Two of these a year hang the frame of an underwater vehicle from its pipe hull, and serve as its lifting points and feet. Datum: hull axis, band's middle plane; heights are from the axis.

- Joins a 3 mm sheet hoop, 225.1 mm outside, which two clamps draw shut round the hull. The hoop's gap is on the starboard side, 50 mm down, and must stay free to close.
- Top: lifting eye, M8 thread 13 mm long, collar 20 mm, pulled with 340 N. A 3 mm locating pin stands 7.5 mm to port of it.
- Two frame rails, top faces at -80 mm, each held by an M6 screw from below, 102 mm from the middle.
- A 60.3 mm trim tube passes at -149 mm.
- Two motor leads, 8.2 mm thick, pass the aft one of the two bands, 66 mm to each side of the middle at about -130 mm, and are tied to it.
- The vehicle stands on these parts; its propeller guards reach down to -247.5 mm.
- If it leans on a guard, one rail's seat is bent with 32 N m.

The bending decides the form. The hoop, 50 mm wide and 3 mm thick, would take 32,000 / 75 = 427 MPa by itself, so this part is a stiff rib round it. One outline can hold the eye pad, rail feet, trim-tube eye and legs, so I laser-cut it from 20 mm 6061 plate and then bore and tap it.

The 225.3 mm bore slips over the hoop for welding. An 8 mm slit over the hoop's gap lets both close. The top pad leaves 13.85 mm of metal for the eye's 13 mm thread. Sloping gussets tie the rail feet to the tube's eye, which is bored to 60.6 mm with a lead-in and has an M6 thread below to lock the tube. Two horns reach -253 mm, 5.5 mm below the guards, and their rounded outer edges stand 122 mm apart. The starboard foot hangs from below only, because of the slit, so I would load-test it.

CAD program (CadQuery, mm):

```python
"""Hull band.

The origin is on the hull's axis, in the band's middle plane; X is to port, Y up and Z ahead.
So the directions named AHEAD, AFT and DOWN point down, up and aft on this part.
"""

import math
import cadquery as cq

DOWN = (0, 0, -1)
AFT = (0, 1, 0)
AHEAD = (0, -1, 0)
SIDES = (1, -1)
PITCH = {3: 0.5, 4: 0.7, 5: 0.8, 6: 1, 8: 1.25}
CLEARANCE = {3: 3.4, 4: 4.5, 5: 5.5, 6: 6.6, 8: 8.5}


def drilling(at, along, d, depth, tap=0, tap_depth=0):
    return at, along, d, depth, tap, tap_depth


def tapped(at, along, size, depth, pitch=None, drilled=None):
    """A hole threaded to depth, drilled two pitches further or as far as stated."""
    pitch = pitch or PITCH[size]
    return drilling(at, along, round((size - pitch) * 20) / 20, drilled or depth + 2 * pitch, size, depth)


HULL_OD = 219.1
HULL_R = HULL_OD / 2
RAIL = 20
RAIL_X = 102
RAIL_H = -90
RAIL_IN, RAIL_OUT, RAIL_TOP = RAIL_X - RAIL / 2, RAIL_X + RAIL / 2, RAIL_H + RAIL / 2
HOOP_T = 3
RIB_W = 20
RIB_R = 119.5
BAND_R = HULL_R + HOOP_T
RIB_BORE_R = BAND_R + 0.1
EYE_PAD_W, EYE_PAD_H, BAND_FILLET = 26, 126.5, 6.5
SLIT_W = 8
SLIT_H = -50
DOWEL_HOLE = 3.05
BAND_DOWEL_X = 7.5
TRIM_H, KEEL_R, KEEL_BORE, KEEL_LEAD = -149, 39, 60.6, 1.5  # keel eye for the trim tube
GUSSET = [(RAIL_IN - 3, RAIL_TOP), (KEEL_R, TRIM_H + 14)]  # from the foot to the keel eye
AXIS_Z, HORN_X, HORN_W = 253, 56, 14  # each keel eye ends in two horns, which keep the sensors and the trim tube off the bottom and the deck
HORN = [(-HORN_W / 2, TRIM_H), (HORN_X - HORN_W / 2, -AXIS_Z), (HORN_X + HORN_W / 2, -AXIS_Z), (HORN_W / 2, TRIM_H)]
BAND_TIES = [(s * 45, -116) for s in SIDES]  # holes for the ties of the motors' leads
TIE_HOLES = [drilling((x, h, RIB_W / 2), DOWN, CLEARANCE[5], RIB_W + 1) for x, h in BAND_TIES]
BAND_HOLES = [tapped((0, EYE_PAD_H, 0), AHEAD, 8, 16.5, drilled=17), drilling((BAND_DOWEL_X, EYE_PAD_H, 0), AHEAD, DOWEL_HOLE, 15), tapped((0, TRIM_H - KEEL_R, 0), AFT, 6, 11.5)] + [
    tapped((s * RAIL_X, RAIL_TOP, 0), AFT, 6, 12) for s in SIDES]


def drill(body, holes):
    """Drilled holes with their points and threads."""
    across = cq.Vector(1, 0, 0)  # square to every hole
    for at, along, d, depth, tap, tap_depth in holes:
        r, point = d / 2, depth + 0.3 * d
        mouth = [(tap / 2, -0.5), (tap / 2, tap_depth), (r, tap_depth)] if tap else [(r, -0.5)]
        plane = cq.Plane(origin=at, xDir=across, normal=across.cross(cq.Vector(*along)))
        cutter = (
            cq.Workplane(plane)
            .polyline([(0, -0.5), *mouth, (r, depth), (0, point)])
            .close()
            .revolve(360, (0, 0, 0), (0, 1, 0))
        )
        body = body.cut(cutter)
    return body


def band_outline():
    """The band's rib, with the pad for the eye, two feet for the rails, their gussets, and the keel eye with its horns."""
    gussets = [*GUSSET[::-1], *[(-x, h) for x, h in GUSSET]]
    rib = (
        cq.Sketch()
        .circle(RIB_R)
        .push([(0, EYE_PAD_H / 2)]).rect(EYE_PAD_W, EYE_PAD_H).reset()
        .push([(0, RAIL_TOP / 2)]).rect(2 * RAIL_OUT, -RAIL_TOP).reset()
        .push([(0, TRIM_H / 2)]).rect(2 * KEEL_R, -TRIM_H).reset()
        .polygon(gussets + gussets[:1])
        .push([(0, TRIM_H)]).circle(KEEL_R).reset()
    )
    for s in SIDES:
        horn = [(s * x, h) for x, h in HORN[::s]]
        rib = rib.polygon(horn + horn[:1])
    return rib.clean()


def is_band_corner(edge):
    """Whether an edge is where the pad, a foot or a gusset meets its neighbour."""
    c = edge.Center()
    on_rim = abs(math.hypot(c.x, c.y) - RIB_R) < 0.01 and abs(c.y) > 1
    return on_rim or (round(abs(c.x)), round(c.y)) in GUSSET


band = (
    cq.Workplane("XY", origin=(0, 0, -RIB_W / 2))
    .placeSketch(band_outline())
    .extrude(RIB_W)
    .edges("|Z").filter(is_band_corner).fillet(BAND_FILLET)
    .edges("|Z").filter(lambda e: e.Center().y < TRIM_H - 1 and abs(e.Center().x) > 1).fillet(3)
)
band = band.faces(">Z").workplane(origin=(0, 0, RIB_W / 2)).hole(2 * RIB_BORE_R)
band = (
    band.faces(">Z").workplane(origin=(0, TRIM_H, RIB_W / 2))
    .cskHole(KEEL_BORE, KEEL_BORE + 2 * KEEL_LEAD, 90)
)
band = band.cut(cq.Workplane("XY", origin=(-RAIL_X, SLIT_H, 0)).box(50, SLIT_W, 2 * RIB_W))
band = drill(band, BAND_HOLES + TIE_HOLES)

result = band
```
